- Keeps a sliding copper stem straight and stops it from twisting a thin bellows. It sits in air, inside the bellows.
- Datum: the outer face of a steel plate with a 25 mm bore, whose edge at that face is bevelled by 0.6 mm at 45 degrees. The bellows inside the plate has a 31 mm bore.
- On a 36 mm circle the plate has three holes, 4 mm across and 3 mm deep, with three M3 threads midway between them.
- The stem is 19.9 mm across with two opposite keyways, 4 mm wide and 1.45 mm deep, one of them in line with a 4 mm hole in the plate, and moves 8 mm outward.
- Its collar, 30.8 mm across, lies 52.5 mm inside the datum when closed. The guide must stop it after 10 mm.
- A wear ring on the stem, 5 mm outside the datum when new, must sink level with the guide's face after 2 mm of wear.
- A clamp on the stem comes to 9 mm from the datum at the wear limit.
- Torque: a hand's twist. 12,000 a year.

A glass-filled, flame-retardant polyamide slides on copper without grease and moulds with keys and pegs in one piece. Moulding needs draft, though, and a tapered bore would hold the stem at one end only. So the bore is machined parallel to 20 mm over 37.5 mm of length. With 0.1 mm play the stem leans by 0.15 degrees at most.

The sleeve reaches 42.5 mm inward, which stops the collar after 10 mm. Outside, it tapers by half a degree from 24.75 to 24 mm, and it clears the bellows by 3 mm.

The two keys stay as moulded. They are 3.8 mm wide and 8 mm long, at the outer end where the cutter needn't pass. Three pegs, 3.8 mm across, take their torque into the plate, and three 3.4 mm holes take M3 screws. The 0.2 mm play lets the guide settle on the stem before it is screwed down. The flange is 3 mm thick, which puts its face 2 mm below the new wear ring.

The part in build123d (millimetres):

```python
"""Guide. The flange stands on z = 0. Below the keys, which keep the stem from twisting the bellows, it is bored parallel."""

from build123d import *

STROKE = 10  # to the stop that guards the bellows
EDGE = 0.4  # broken edges
ENVELOPE_L = 101
SEAL_RING = dict(d=71, high=7, t=0.46, bend=1.2, hole=60, flange=75, flare=0.5)  # thin, so that it yields between plate and ceramic
PLATE_T = 2.5
SPIGOT_H = 1  # centres the seal ring
MOVING_HUB_H = 4.5
NECK_H = 1.5  # the spigots on plate and stem that take the bellows' cuffs
BELLOWS_L = 46
SHANK_D = 20
KEYS = 2
KEYWAY_W = 4
KEYWAY_DEEP = 1.5
GUIDE_D, GUIDE_R, MOULD_PLAY, DRAFT = 25, 0.6, 0.25, 0.5
GUIDE_FLANGE_D, GUIDE_FLANGE_T, KEY_L, KEY_PLAY = 46, 3, 8, 0.2  # the keys run as moulded
PEG_D = 4
PEG_L = 2.5
PEG_PLAY = 0.2
SCREWS = 3
SCREW_CIRCLE = 36
SCREW_CLEAR = 3.4
PLATE_Z = ENVELOPE_L + SEAL_RING["high"]
BELLOWS_Z = PLATE_Z - SPIGOT_H - MOVING_HUB_H - BELLOWS_L
GUIDE_Z = PLATE_Z + PLATE_T
GUIDE_L = GUIDE_Z - BELLOWS_Z - NECK_H - STROKE
PEG_PLACES, SCREW_PLACES = (PolarLocations(SCREW_CIRCLE / 2, SCREWS, start).locations for start in (0, 180 / SCREWS))
DOWN = (Align.CENTER, Align.CENTER, Align.MAX)
key_l = KEY_L

with BuildPart() as guide:
    with BuildSketch():
        Circle(GUIDE_FLANGE_D / 2)
    extrude(amount=GUIDE_FLANGE_T, taper=DRAFT)
    with BuildSketch():
        Circle((GUIDE_D - MOULD_PLAY) / 2)
    extrude(amount=-GUIDE_L, taper=DRAFT)
    fillet(guide.edges().filter_by(GeomType.CIRCLE).filter_by_position(Axis.Z, 0, 0).sort_by(SortBy.RADIUS)[0], GUIDE_R)
    with Locations(Pos(0, 0, -GUIDE_L) * Rot(180, 0, 0)):
        CounterSinkHole(SHANK_D / 2, SHANK_D / 2 + EDGE, counter_sink_angle=90)
    with BuildSketch(Plane.XY.offset(GUIDE_FLANGE_T - key_l)):
        Circle((SHANK_D + MOULD_PLAY) / 2)
    extrude(amount=key_l, taper=-DRAFT, mode=Mode.SUBTRACT)
    with BuildSketch(Plane.XY.offset(GUIDE_FLANGE_T)):
        with PolarLocations(SHANK_D / 2 + MOULD_PLAY, KEYS):
            Rectangle(2 * KEYWAY_DEEP, KEYWAY_W - KEY_PLAY)
    extrude(amount=-key_l)
    with Locations(PEG_PLACES):
        Cylinder((PEG_D - PEG_PLAY) / 2, PEG_L, align=DOWN)
    with Locations(SCREW_PLACES):
        Hole(SCREW_CLEAR / 2)

result = guide.part
```
